Two of these gears share a vehicle's drive between its left and right wheels. They turn on a cross pin inside the differential case. Distances run along the pin from the differential's centre, where all gear axes meet.

- Cross pin: 9.97 mm, with flats that lead oil under the gear.
- Mates: two side gears at 90°, 16 teeth, module 3, pressure angle 22.5°, face 9 mm, profile shift −0.2.
- Ratio: 1.6 turns of this gear for each turn of a side gear against the case.
- Behind it: a 1 mm bronze washer, 24 mm across, against a flat wall at 27.5 mm.
- Pocket: 39 mm wide, with 6.5 mm radii in the corners beside the flat wall.
- Load: 270 N m on the case at starts, shared by both gears, in either direction.
- It turns only in curves and when the vehicle steers.
- 600 a year.

A ratio of 1.6 against 16 teeth means 10 teeth here. So few teeth have thin roots, so the gear takes a shift of +0.2 to match its mates, with stub teeth and a root radius.

At starts each gear carries 270 / (2 × 0.0202 m) = 6.7 kN, half of it in each mesh. Over the 10 mm pin and 8.2 mm of bore between the chamfers that is about 82 MPa, at low speed and with oil from the flats. Case-hardened 16MnCr5 suits both teeth and bore.

The blank is turned with a stem to hold it, and the straight gaps are milled from the small end. At 35.6 mm across, the gear clears the pocket's sides by 1.7 mm and its rounded corners by 1.5 mm.

The bore is ground to 10.02 mm, 0.05 mm over the pin. The flat back is ground at 26.46 mm and leaves 0.04 mm of play on the washer.

CAD program (FreeCAD, mm):

```python
"""Planet bevel."""

import math

import FreeCAD as App
import Part
from FreeCAD import Vector

LEAD = 0.5  # lead-in chamfer
PLANET = dict(m=3, teeth=10, mate=16, face=9, shift=0.2, angle=22.5, fillet=0.3)
BEVEL_ADDENDUM, BEVEL_DEDENDUM, BEVEL_BACKLASH = 0.9, 1.1, 0.16  # stub teeth, in modules; mm off each tooth
POCKET = (55, 39)
CROSS_D = 10
WASHER_T = 1
PLANET_WASHER_D = 24


def outline(points):
    """A face in the XZ plane from (x, z) points."""
    path = [Vector(x, 0, z) for x, z in points]
    return Part.Face(Part.makePolygon(path + path[:1]))


def bevel_cones(gear):
    """Cone distance, and the pitch, root and tip angles from the axis. The apex is the gear's origin."""
    far = gear["m"] * math.hypot(gear["teeth"], gear["mate"]) / 2
    pitch = math.atan2(gear["teeth"], gear["mate"])
    root = pitch - math.atan(gear["m"] * (BEVEL_DEDENDUM - gear["shift"]) / far)
    tip = pitch + math.atan(gear["m"] * (BEVEL_ADDENDUM + gear["shift"]) / far)
    return far, pitch, root, tip


def bevel_rim(gear):
    """The blank's corners (r, z): under the root and at the tip of the toe, then at the tip and under the root of the heel."""
    far, pitch, root, tip = bevel_cones(gear)

    def corner(along, angle, under=0):
        up = along * math.tan(angle - pitch) - under
        return along * math.sin(pitch) + up * math.cos(pitch), along * math.cos(pitch) - up * math.sin(pitch)

    near = far - gear["face"]
    return [corner(near, root, 0.3), corner(near, tip), corner(far, tip), corner(far, root, 0.3)]


def bevel_flank(gear, share):
    """The ray from the apex along one flank of the gap on +x, at that share of the tooth's height: a spherical involute."""
    far, pitch, root, tip = bevel_cones(gear)
    pressure = math.radians(gear["angle"])
    base = math.asin(math.sin(pitch) * math.cos(pressure))

    def roll(a):
        if a <= base:
            return 0
        return math.acos(math.cos(a) / math.cos(base)) / math.sin(base) - math.acos(math.tan(base) / math.tan(a))

    tooth = (math.pi / 2 + 2 * gear["shift"] * math.tan(pressure) - BEVEL_BACKLASH / gear["m"]) / gear["teeth"]
    angle = root + share * (tip - root)
    gap = math.pi / gear["teeth"] - tooth - roll(pitch) + roll(angle)
    return Vector(math.sin(angle) * math.cos(gap), math.sin(angle) * math.sin(gap), math.cos(angle))


def bevel_side(gear, on_fillet, on_flank, top=1):
    """One side of the gap on +x, at a cone distance of 1: so many points round the root radius, and so many on up the flank."""
    far, pitch, _, _ = bevel_cones(gear)
    middle = Vector(math.sin(pitch), 0, math.cos(pitch))
    up = Vector(math.cos(pitch), 0, -math.sin(pitch))
    r = gear["fillet"] * gear["m"] / far

    def flank(share):
        ray = bevel_flank(gear, share)
        return ray * (1 / ray.dot(middle))

    low, high = 0, 0.4
    while high - low > 1e-9:  # where a circle that stands on the root touches the flank
        share = (low + high) / 2
        inward = middle.cross(flank(share + 1e-4) - flank(share)).normalize()
        inward = inward * -math.copysign(1, inward.y)
        centre = flank(share) + inward * r
        low, high = (share, high) if (centre - flank(0)).dot(up) < r else (low, share)
    fillet_points = [centre - (up * (1 - t) + inward * t).normalize() * r for t in (k / (on_fillet - 1) for k in range(on_fillet))]
    return fillet_points, [flank(share + (top - share) * k / (on_flank - 1)) for k in range(on_flank)]


def spline(points):
    curve = Part.BSplineCurve()
    curve.interpolate(points)
    return curve.toShape()


def bevel_gaps(gear):
    """The gaps between a bevel gear's teeth."""
    far, pitch, _, _ = bevel_cones(gear)
    side, wires = bevel_side(gear, 3, 9, top=1.15), []
    over = Vector(math.cos(pitch), 0, -math.sin(pitch)) * gear["m"]
    for along in (far - gear["face"] - 2, far + 1):
        (arc, left), (other_arc, right) = ([[Vector(p.x, way * p.y, p.z) * along for p in points] for points in side] for way in (1, -1))
        lid = [left[-1], left[-1] + over, right[-1] + over, right[-1]]
        wires.append(Part.Wire([
            Part.Arc(*arc).toShape(),
            spline(left),
            *(Part.LineSegment(a, b).toShape() for a, b in zip(lid, lid[1:])),
            spline(right[::-1]),
            Part.Arc(*other_arc[::-1]).toShape(),
            Part.LineSegment(other_arc[0], arc[0]).toShape(),
        ]))
    gap = Part.makeLoft(wires, True, True)
    return [gap.rotated(Vector(0, 0, 0), Vector(0, 0, 1), 360 * k / gear["teeth"]) for k in range(gear["teeth"])]


END_PLAY = 0.04
PLANET_RIM, PLANET_BACK = bevel_rim(PLANET), POCKET[0] / 2 - WASHER_T - END_PLAY
PLANET_BORE_R, PLANET_FRONT = CROSS_D / 2 + 0.01, PLANET_RIM[0][1]
PLANET_PROFILE = [
    (PLANET_BORE_R, PLANET_FRONT + 0.3),
    (PLANET_BORE_R + 0.3, PLANET_FRONT),
    *PLANET_RIM,
    (PLANET_WASHER_D / 2 - 0.5, PLANET_BACK),
    (PLANET_BORE_R + LEAD, PLANET_BACK),
    (PLANET_BORE_R, PLANET_BACK - LEAD),
]

gear = outline(PLANET_PROFILE).revolve(Vector(0, 0, 0), Vector(0, 0, 1), 360)
gear = gear.cut(bevel_gaps(PLANET))

result = gear
Part.show(result)
```
